On a serving robot's arm, this part joins the hand to the wrist; 10 are made a year. The hand is an aluminium barrel 38 across with two M4 threads in its end face, 11 mm ahead of and behind its axis, and the wrist is a plastic plug with a flat pad about 25 high in the same plane as that end face, reaching from 21 to 35 mm behind the barrel's axis, centred 13 mm above it, with two pilot holes for 3.5 mm screws at 28 mm behind and 7 mm above and below the pad's centre. The tray hangs on a pin 42 mm inboard of that plane and can load it with 50 N downward, and the joint is in plain view of guests and gets splashed.

Barrel and wrist pad end in one plane, so a flat plate across both is enough and needs no bend. I laser it from 2.28 mm mild steel, tumble the edges and paint it.

The load hangs 42 mm inboard, so it twists the tongue that reaches back to the wrist: 50 × 42 = 2.1 N·m. The tongue is 26 high, like the pad, and 18.4 mm is left beside its two 3.8 mm screw holes. The shear there is 2,100/(18.4 × 2.28²/3), about 66 MPa, or half of what mild steel stands before it yields in shear.

The tongue stops 34 mm behind the barrel's axis, just short of the pad's end. Around the barrel the plate is a 42 mm disc, 2 mm proud all round, so the barrel's edge is covered. Two rounded ears above and below, each with a 4.5 mm hole, complete the outline.

CAD program (CadQuery, mm):

```python
"""Hand plate."""

import math
import cadquery as cq

SIDES = (1, -1)
SHEET = 2.28
CLEAR = {2.9: 3.2, 3: 3.4, 3.5: 3.8, 4: 4.5, 5: 5.5, 10: 10.5}
ELBOW_Z = 765
WRIST_Y = -280
PLUG_OUT = 14
HAND_Y, HAND_Z, HAND_EAR, HAND_EAR_R = -315, 752, 29, 7
BARREL_D = 38
BARREL_SCREW_Y = 11
WRIST_SCREWS = [(WRIST_Y - PLUG_OUT / 2, ELBOW_Z + s * 7) for s in SIDES]

tongue = WRIST_Y - HAND_Y - 1
waist, lean = BARREL_D / 2 + 2, math.asin((BARREL_D / 2 + 2 - HAND_EAR_R) / HAND_EAR)
flank = [(waist * math.cos(lean), waist * math.sin(lean)), (HAND_EAR_R * math.cos(lean), HAND_EAR + HAND_EAR_R * math.sin(lean))]
half = flank + [(-x, y) for x, y in flank[::-1]]
corners = half + [(-x, -y) for x, y in half]

plate = (
    cq.Workplane("XY")
    .moveTo(*corners[0])
    .lineTo(*corners[1])
    .threePointArc((0, HAND_EAR + HAND_EAR_R), corners[2])
    .lineTo(*corners[3])
    .threePointArc((-waist, 0), corners[4])
    .lineTo(*corners[5])
    .threePointArc((0, -HAND_EAR - HAND_EAR_R), corners[6])
    .lineTo(*corners[7])
    .threePointArc((waist, 0), corners[0])
    .close()
    .extrude(SHEET)
)
plate = plate.union(
    cq.Workplane("XY")
    .box(tongue, 26, SHEET, centered=(True, True, False))
    .edges("|Z")
    .fillet(4)
    .translate((tongue / 2, ELBOW_Z - HAND_Z, 0))
)
plate = (
    plate.faces(">Z")
    .workplane(origin=(0, 0, SHEET))
    .pushPoints([(y - HAND_Y, z - HAND_Z) for y, z in WRIST_SCREWS])
    .hole(CLEAR[3.5])
)
plate = (
    plate.faces(">Z")
    .workplane(origin=(0, 0, SHEET))
    .pushPoints([(s * BARREL_SCREW_Y, 0) for s in SIDES] + [(0, s * HAND_EAR) for s in SIDES])
    .hole(CLEAR[4])
)

result = plate
```
